- Job: hold eight lines of a robot arm, up to 13 mm thick, just before they enter the moving lower arm.
- The lines sit in a split rubber gland, which snaps into a 64 mm hole in 4 mm sheet and has a 72 mm flange.
- Datum: the gland's centre. The gland's axis is square to the mounting pad.
- Mounting pad: 64 x 40 mm, flat, with two M6 threads 40 mm apart. Their midpoint lies 104 mm from the datum, and their line is square to that direction.
- A crank swings past 56 mm from the datum, on the side away from the pad.
- Load: up to 100 N of cable pull along the gland's axis.
- Oil mist and dust; 400 a year.

Pad and gland face the same way, so a flat plate does the job without a bend. It is laser-cut from 4 mm S235, the thickness that the gland's groove needs, then tumbled and painted.

Round the hole the plate is 84 mm wide. That leaves a 10 mm rim and supports the gland's whole flange. Its end stops 42 mm from the gland's centre, 14 mm short of the crank.

Toward the pad the plate narrows to 60 mm, which covers both screws. A pull that presses the plate onto the pad bends it most at the pad's edge, 84 mm from the gland: 100 N x 84 mm on a section 68 mm wide gives about 46 MPa. A pull the other way lifts it off that edge and bends it most at the screws, 104 mm from the gland: 100 N x 104 mm on the 50 mm that their holes leave gives about 78 MPa, a third of the yield stress. All corners are rounded, since hands work here when cables are changed.

The model, in build123d:

```python
"""Turret bracket."""

import math
from types import SimpleNamespace as Sizes
from build123d import *

X = Vector(1, 0, 0)
Z = Vector(0, 0, 1)
CLEAR = {4: 4.5, 5: 5.5, 6: 6.6, 8: 9, 10: 11, 12: 13.5, 16: 17.5, 20: 22}


def at(x, y, z, up=Z):
    """A place whose own z points along up."""
    return Location(Plane((x, y, z), x_dir=Z if abs(up.X) > 0.5 else X, z_dir=up))


def lift(z):
    return Pos(0, 0, z)


def grid(place, across, along):
    return [place * Pos(u, v, 0) for u in across for v in along]


def each(places):
    return [places] if isinstance(places, Location) else places


def boss(places, d, high, mode=Mode.ADD):
    add([p * Solid.make_cylinder(d / 2, high) for p in each(places)], mode=mode)


def drill(places, d, deep):
    boss([p * lift(-deep) for p in each(places)], d, deep, Mode.SUBTRACT)


def outline(corners):
    """A face through (u, v, corner radius) points."""
    points, marks = [Vector(u, v) for u, v, _ in corners], []
    for k, (point, (_, _, r)) in enumerate(zip(points, corners)):
        back, on = (points[k - 1] - point).normalized(), (points[(k + 1) % len(points)] - point).normalized()
        half = math.acos(back.dot(on)) / 2
        leg = r / math.tan(half)
        marks.append([point + back * leg, point + (back + on).normalized() * (r / math.sin(half) - r), point + on * leg] if r else [point])
    edges = []
    for mark, following in zip(marks, marks[1:] + marks[:1]):
        edges += [Edge.make_three_point_arc(*mark)] if len(mark) == 3 else []
        edges.append(Edge.make_line(mark[-1], following[0]))
    return Face(Wire(edges))


BRACKET_PAD = at(-80, 170, 822, X)  # carries the bracket that holds the cables before the arm's hub
BRACKET_SCREWS = grid(BRACKET_PAD, (-20, 20), [0])
ARM_CABLE_Y = 66
BRACKET = Sizes(above=80, thick=4, screws=[(-20, 98), (35, 113)], outlets=((-72, -102), [-23]))
ARM_GLAND = Sizes(d=64, place=BRACKET_PAD * Pos(0, BRACKET_PAD.position.Y - ARM_CABLE_Y, 0))

top = lift(BRACKET.thick)
with BuildPart() as part:
    extrude(outline([(-30, -118, 8), (30, -118, 8), (42, -20, 40), (42, 42, 38), (-42, 42, 38), (-42, -20, 40)]), BRACKET.thick, dir=Z)
    drill(top, ARM_GLAND.d, BRACKET.thick)
    drill([top * ARM_GLAND.place.inverse() * p for p in BRACKET_SCREWS], CLEAR[6], BRACKET.thick)

result = part.part
```
